Tap water enters our slide stainer at the rear through a bought solenoid valve. Design the bracket that holds this valve and closes the opening round it in the rear cover.

Zero is on the inlet's axis for x, on the plinth top for z, and at the rear cover's inner face for depth.

- The valve's G3/4 inlet, 26.44 mm over the thread, points out to the rear at z 33.5. The valve's flat flange has M4 threads at x ±24 on the same height.
- The plinth has M4 threads at x ±23, 12 mm forward of the cover.
- The cover's opening runs from x -35 to +30 and from the plinth to z 82.
- A cable passes along the plinth 26 mm forward of the cover.

The bracket takes the pull of the supply hose and the torque when its union nut is tightened. Supply pressure is up to 6 bar. Drips are likely at the coupling. The cover comes off for service while the valve stays in place. Annual quantity is 200.

The valve hangs on an upright face and the threads below it are in a level one, so the bracket is an L with one fold. It is 1.52 mm 304 stainless, laser-cut and bent, because the coupling above it will drip.

The upright is 80 mm wide and 90 mm high. It stands directly behind the rear cover and overlaps the opening by 5 mm on one side, 10 mm on the other and 8 mm at the top, so no gap shows.

The inlet passes through a 28 mm hole with 0.8 mm of clearance all round. The thread therefore does not bear on the sheet. Two screws 48 mm apart hold the valve's flange and take the torque of the union nut.

The foot is 18 mm deep. That leaves 6 mm of sheet in front of the screw centres and stays 8 mm clear of the cable. Both foot screws go into the plinth, not the cover, so the cover can be removed with the water still connected.

The model, in CadQuery:

```python
"""Valve plate, drawn in the whole stainer's coordinates, with y to the rear and z up.

The brief's zero lies at x = WATER[0] (775), y = REAR (618.48), z = BASE (60).
"""

import cadquery as cq

D = 620
T = 1.52
BASE = 60
REAR = D - T
MAIN_TOP = 103
MAIN_H = 19.05
WATER = (775, MAIN_TOP - MAIN_H / 2)
VALVE_PLATE = (735, 815)
CLEARANCE = {2.5: 2.9, 3: 3.4, 4: 4.5, 5: 5.5}

# Folded sheet, with an inside radius of one thickness
plate = (
    cq.Workplane("YZ", origin=(VALVE_PLATE[0], 0, 0))
    .moveTo(REAR - 18, BASE)
    .lineTo(REAR - 2 * T, BASE)
    .tangentArcPoint((REAR, BASE + 2 * T), relative=False)
    .lineTo(REAR, 150)
    .lineTo(REAR - T, 150)
    .lineTo(REAR - T, BASE + 2 * T)
    .tangentArcPoint((REAR - 2 * T, BASE + T), relative=False)
    .lineTo(REAR - 18, BASE + T)
    .close()
    .extrude(VALVE_PLATE[1] - VALVE_PLATE[0])
)

# Valve opening and its two screws
plate = (
    plate.copyWorkplane(cq.Workplane("XZ", origin=(WATER[0], REAR, WATER[1])))
    .circle(28 / 2)
    .pushPoints([(-24, 0), (24, 0)])
    .circle(CLEARANCE[4] / 2)
    .cutBlind(T)
)

# Screws to the plinth
plate = (
    plate.copyWorkplane(cq.Workplane("XY", origin=(WATER[0], REAR - 12, BASE)))
    .pushPoints([(-23, 0), (23, 0)])
    .circle(CLEARANCE[4] / 2)
    .cutBlind(T)
)

result = plate
```
